On a welding carriage a hinged jaw holds the torch cable. An M6 swing bolt closes it, and this sliding piece on the bolt latches the jaw. Gloved users work it many times a day. Distances are from the centre of the bolt's eye, along the bolt.

- Bolt 6 mm; eye 14 mm across, on which the piece rests when the jaw is away.
- Jaw: outer face at 22 mm, slot for the bolt 9.2 mm wide, end rounded to 9 mm radius. Round the bolt's place is a 90 degree notch with an 11.5 mm mouth.
- A spring, inside 9 mm and outside 11 mm, pushes toward the eye with about 20 N.
- Swung in, the piece must climb the jaw's round end by itself, then drop into the notch.
- Fingers must be able to lift it.

Make 300 a year, for outdoor use.

The jaw pushes on one side only as the bolt swings in, and a flat washer would cock and jam. So this is a sleeve 17 mm long with a 6.2 mm bore, nearly three bolt diameters of guidance.

The sleeve is 9 mm outside, to pass the jaw's slot, which leaves a wall of 1.4 mm. After 13 mm it opens to an 18 mm rim in a shallow cone, whose flank lies 30 degrees from the rim's flat face. Resting on the eye, the cone starts at 20 mm, 2 mm short of the jaw's face, so it meets the rounded end and rides up. At the notch it drops about 0.7 mm and rests on the notch's mouth, still clear of the eye, so the spring's force goes into the jaw.

The rim gives the spring a seat and the fingers an edge. The piece is turned from free-cutting steel in one chucking and zinc plated against rain.

The part in FreeCAD (millimetres):

```python
"""Clamp washer. A long sleeve that can't cock on the bolt, with a coned rim for the jaw and the fingers.
z = 0 is the sleeve's end, 7 mm from the centre of the bolt's eye when it rests there; the rim is up."""

import math
import FreeCAD as App
import Part
from FreeCAD import Vector

LEAD_IN = 0.4  # chamfer round the outside of the sleeve's end
COLLAR_BORE, COLLAR_SLEEVE, COLLAR_RIM, COLLAR_CONE = 6.2, (9, 13), (18, 17), 30  # the washer's sleeve rests on the eye
COLLAR = [(COLLAR_SLEEVE[0] / 2 - LEAD_IN, 0), (COLLAR_SLEEVE[0] / 2, LEAD_IN), (COLLAR_SLEEVE[0] / 2, COLLAR_SLEEVE[1]),
          (COLLAR_RIM[0] / 2, COLLAR_SLEEVE[1] + (COLLAR_RIM[0] - COLLAR_SLEEVE[0]) / 2 * math.tan(math.radians(COLLAR_CONE))), (COLLAR_RIM[0] / 2, COLLAR_RIM[1])]

points = [(COLLAR_BORE / 2, 0), *COLLAR, (COLLAR_BORE / 2, COLLAR_RIM[1])]
profile = Part.makePolygon([Vector(x, 0, z) for x, z in points + points[:1]])
washer = Part.Face(profile).revolve(Vector(0, 0, 0), Vector(0, 0, 1), 360)

result = washer
Part.show(result)
```
